Under each wingtip of a drone, a springy leg with a small wheel keeps the tip off the runway once the aircraft leans over at the end of its landing run. This part joins wheel and leg.

- Leg: a glass fibre rod, 8.0 mm across, coming straight down over the wheel's middle; bonded.
- Wheel: 50 mm across, 16 mm wide, hub 16.2 mm long, 4 mm bore, free-running.
- Axle: an M4 x 30 screw with a lock nut.
- Loads at the tyre's foot: 100 N up, 50 N aft, 30 N sideways.
- It hangs in the airstream all flight, so it should be small and light.
- Grit, rain and sun.
- Two an aircraft, 20 a year.

A bent sheet fork would need a separate socket for the rod. Printed in PA12, fork and socket are one piece, and 20 a year justify no mould.

The cheeks are 4 mm thick and 18.2 mm apart, and a boss 0.8 mm high inside each leaves the hub 0.4 mm to turn. They widen from 12 mm at the axle to 22 mm at the crown, where the bending is greatest. Sideways, each cheek carries 15 N over the 28 mm up to the crown's underside, where it is 20.8 mm wide: 420 / (20.8 × 4² / 6) = 7.6 MPa. Aft load stresses them less. The crown is 4 mm thick and clears the tyre by 3 mm.

Beside the cheeks the tyre has 1.1 mm on either side. In PA12 of 1700 MPa, 15 N sway each cheek's end by 15 × 28³ / (3 × 1700 × 100) = 0.65 mm, and the hub's play adds 0.2 mm, so the tyre runs clear. Cheeks 3 mm thick and 16.6 mm apart would suit the hub without bosses, but they would sway 1.5 mm and leave the tyre only 0.3 mm: it would rub on a cheek, and grit would jam it.

The socket is 22 mm deep, nearly three times the rod's diameter, and tapers from 16 to 12 mm outside. The rod's end stands on the crown, so the upward load doesn't hang on the glue. The fork measures 26.2 mm over the cheeks, which would leave the M4 x 30 screw 3.8 mm for a 5 mm nut. So the screw's head is sunk 2 mm into one cheek, and the 5.8 mm that this leaves fill the nut.

The model, in build123d:

```python
"""Outrigger fork."""

from build123d import *

BASE = (Align.CENTER, Align.CENTER, Align.MIN)
LEG_D = 8
SMALL_WHEEL, FORK_CROWN = (50, 16), 32
CHEEK_GAP, HUB_GAP = SMALL_WHEEL[1] + 2.2, SMALL_WHEEL[1] + 0.6  # room for the tyre, and for the hub between its bosses
SMALL_FORK_W = CHEEK_GAP + 8


def small_fork():
    with BuildPart() as fork:
        with BuildSketch(Plane.YZ):
            Polygon((-6, 0), (6, 0), (11, FORK_CROWN), (-11, FORK_CROWN), align=None)
            Circle(6)
        extrude(amount=SMALL_FORK_W / 2, both=True)
        Box(CHEEK_GAP, 40, 2 * (FORK_CROWN - 4), mode=Mode.SUBTRACT)
        Cylinder(5, CHEEK_GAP + 1, rotation=(0, 90, 0))  # the bosses, parted by the next cut
        Box(HUB_GAP, 12, 12, mode=Mode.SUBTRACT)
        with Locations(Pos(SMALL_FORK_W / 2, 0, 0) * Rot(0, 90, 0)):
            CounterBoreHole(2.1, 4, 2)  # sinks the screw's head, so that 30 mm fill the nut
    return fork.part


cheeks = small_fork()
with BuildPart() as fork:
    add(cheeks)
    with Locations((0, 0, FORK_CROWN)):
        Cone(8, 6, 22, align=BASE)
        Cylinder(LEG_D / 2 + 0.08, 22, align=BASE, mode=Mode.SUBTRACT)

result = fork.part
```
